Below the saw's table, meat and bone dust must be wiped off each side of the blade before it reaches the lower pulley. The blade is 16 mm wide and 0.56 mm thick, runs downward at 21 m/s, and has set teeth in the front 2 mm of its width. This part is held by one M4 screw on the flat side of the lower guide, 10 mm from the blade's middle plane and 2.5 mm behind the middle of its width. From 12 to 14.5 mm below the screw it passes through a window 24 mm square, centred on the blade. It must keep light contact as it wears, in water and fat. Two go on each saw, so 1,600 are needed a year.

Light, lasting contact asks for a spring, so the scraper is one strip of 301 spring steel, 0.5 mm thick, laser cut and bent with a 2 mm inside radius.

The foot lies flat on the guide under the screw, in a 4.5 mm hole. The strip then runs down through the window, 1.5 mm clear of its edge, turns back about 37 mm below the screw, and points up at the blade. The edge therefore meets the downward run and lifts the dust off. A tip pointing down would let it slip past.

Beyond the bend, the last arm is about 5 mm long and stands at some 40 degrees to the blade. The strip's slight bend in the window is made 3 degrees further than it sits, at 9 degrees and not 6. Free, the edge would then reach 1 mm past the blade's face, which gives a pressure of some 3 N and takes up wear. Closing the lower bend further would draw the edge off the blade.

The width is 13 mm. Set behind the blade's middle, it covers the back edge and ends 2 mm short of the tooth gullets, so the set teeth never touch it.

The part in CadQuery (millimetres):

```python
"""Scraper, drawn as it sits against the blade; its upper bend is made 3 degrees further.

x = 0 is the screw, 2.5 behind the middle of the blade's width, y = 0 the blade's middle plane,
and z = 0 the underside of the lower guide, 10 below the screw.
"""

import cadquery as cq

CLEAR = {4: 4.5, 5: 5.5, 6: 6.6, 8: 9, 10: 11}
BLADE_T = 0.56
LOWER_GUIDE_W = 20
SCRAPER_W = 13
SCRAPER_T = 0.5
SCRAPER_SCREW = 10


def bend_radius(t):
    return 4 * t if t < 1 else t if t < 3 else 1.25 * t if t < 6 else 1.5 * t


def strip(points, t, width):
    """A bent strip about its middle line in YZ, with every bend to the left."""
    points = [cq.Vector(*p) for p in points]
    normals = [cq.Vector(0, 0, 1).cross((b - a).normalized()) for a, b in zip(points, points[1:])]
    normals = [normals[0], *normals, normals[-1]]
    shifts = [(m + n) * (t / 2 / (1 + m.dot(n))) for m, n in zip(normals, normals[1:])]
    inner = [p + s for p, s in zip(points, shifts)]
    outer = [p - s for p, s in zip(points, shifts)]

    body = (
        cq.Workplane("YZ")
        .workplane(offset=-width / 2)
        .polyline(inner + outer[::-1])
        .close()
        .extrude(width)
    )
    # the inside of each bend first, then the outside around the same centre
    for corners, radius in ((inner, bend_radius(t)), (outer, bend_radius(t) + t)):
        for p in corners[1:-1]:
            corner = cq.selectors.NearestToPointSelector((0, p.x, p.y))
            body = body.edges("|X").edges(corner).fillet(radius)
    return body


lie, tip = -(LOWER_GUIDE_W + SCRAPER_T) / 2, -(BLADE_T + SCRAPER_T) / 2 + 0.08
scraper = strip([(lie, SCRAPER_SCREW + 7), (lie, -3), (lie + 3, -30), (tip, -22)], SCRAPER_T, SCRAPER_W)
screw_hole = cq.Workplane("XZ", origin=(0, lie - 1, SCRAPER_SCREW)).circle(CLEAR[4] / 2).extrude(-2)

result = scraper.cut(screw_hole)
```
